All leads and air lines of an indoor robot arm enter at one panel, which closes a 100 × 140 mm opening in the back of its cast pedestal and is held by M4 threads at ±57 mm across and ±70 mm up from the opening's centre; a bracket begins 86 mm above that centre. The panel carries two M30 jam-nut sockets (nuts 36 mm across flats), bulkhead unions for two 6 mm tubes (M12) and two 4 mm tubes (M10), a 15-pin D-sub and an M5 earth point that must bond to the panel, and on its inside a 50 × 40 mm circuit board with holes on 40 × 30 mm and a 32 × 54 mm battery pack with two M3 threads 36 mm apart, all of which must pass the opening when a fitter draws the panel out. It sees only hand forces from plugging, and 400 are needed a year.

Everything here is a hole in a flat sheet, so I laser-cut it from 1.5 mm DC01. Zinc plating instead of paint keeps the earth point in contact with the metal.

At 128 × 164 mm the panel overlaps the opening by 14 and 12 mm a side, enough for the M4 screws, and its top edge stays 4 mm under the bracket. The arrangement must fit inside 100 × 140 mm:

- The two round sockets sit at the top, 46 mm apart. Their nuts are 41.6 mm over corners, which leaves 4.4 mm between them.
- The four unions form a row below, 24 mm apart.
- D-sub and earth point share the next row.
- Board and battery lie side by side at the bottom, 7 mm apart.

The board stands on four pressed-in standoffs in 4.2 mm holes. The battery needs only two 3.4 mm holes.

CAD program (build123d, mm):

```python
"""Connector panel."""

from build123d import *

CLEAR = {3: 3.4, 4: 4.5, 5: 5.5, 6: 6.6, 8: 9}  # ISO 273 medium


def pairs(places, z):
    """Each (x, y) on both sides of the middle plane."""
    return [(x, side * y, z) for x, y in places for side in (1, -1)]


PANEL_SCREWS = [(y, z) for z in (-70, 70) for y in (57, -57)]
PANEL_W, PANEL_H, PANEL_T, PANEL_R = 128, 164, 1.5, 6
POWER_AT, SIGNAL_AT, EARTH_AT, BASE_DSUB_AT, ROUND_D = (23, 48), (-23, 48), (32, -4), (-20, -7), 30  # M30 x 1.5 jam-nut sockets
BASE_UNIONS = {6: [(-36, 14), (-12, 14)], 4: [(12, 14), (36, 14)]}
UNION_THREAD = {6: 12, 4: 10}
DSUB_W = 27
DSUB_H = 11
DSUB_SCREWS = 16.65
DSUB_HOLE = 3.2
BOARD_AT = (-21, -44)
STANDOFF_D = 4.2
BOARD_SCREWS = pairs([(20, 15), (-20, 15)], 0)
BATTERY_AT, BATTERY_SCREWS = (27, -40), 18


def dsub_cutout(x, y, turn=0):
    """Cuts the opening and the two screw holes of a D-sub 15 from the sketch at hand."""
    with Locations(Location((x, y), turn)):
        RectangleRounded(DSUB_W, DSUB_H, 2, mode=Mode.SUBTRACT)
        with Locations((DSUB_SCREWS, 0), (-DSUB_SCREWS, 0)):
            Circle(DSUB_HOLE / 2, mode=Mode.SUBTRACT)


def round_cutouts(spots, d):
    with Locations(*spots):
        Circle(d / 2, mode=Mode.SUBTRACT)


BOARD_POSTS = [(BOARD_AT[0] + x, BOARD_AT[1] + y) for x, y, _ in BOARD_SCREWS]
BATTERY_POSTS = [(BATTERY_AT[0], BATTERY_AT[1] + s * BATTERY_SCREWS) for s in (1, -1)]

with BuildPart() as panel:
    with BuildSketch():
        RectangleRounded(PANEL_W, PANEL_H, PANEL_R)
        round_cutouts(PANEL_SCREWS, CLEAR[4])
        round_cutouts([POWER_AT, SIGNAL_AT], ROUND_D + 0.5)
        round_cutouts([EARTH_AT], CLEAR[5])
        round_cutouts(BOARD_POSTS, STANDOFF_D)
        round_cutouts(BATTERY_POSTS, CLEAR[3])
        for tube, spots in BASE_UNIONS.items():
            round_cutouts(spots, UNION_THREAD[tube] + 0.5)
        dsub_cutout(*BASE_DSUB_AT)
    extrude(amount=PANEL_T)

result = panel.part
```
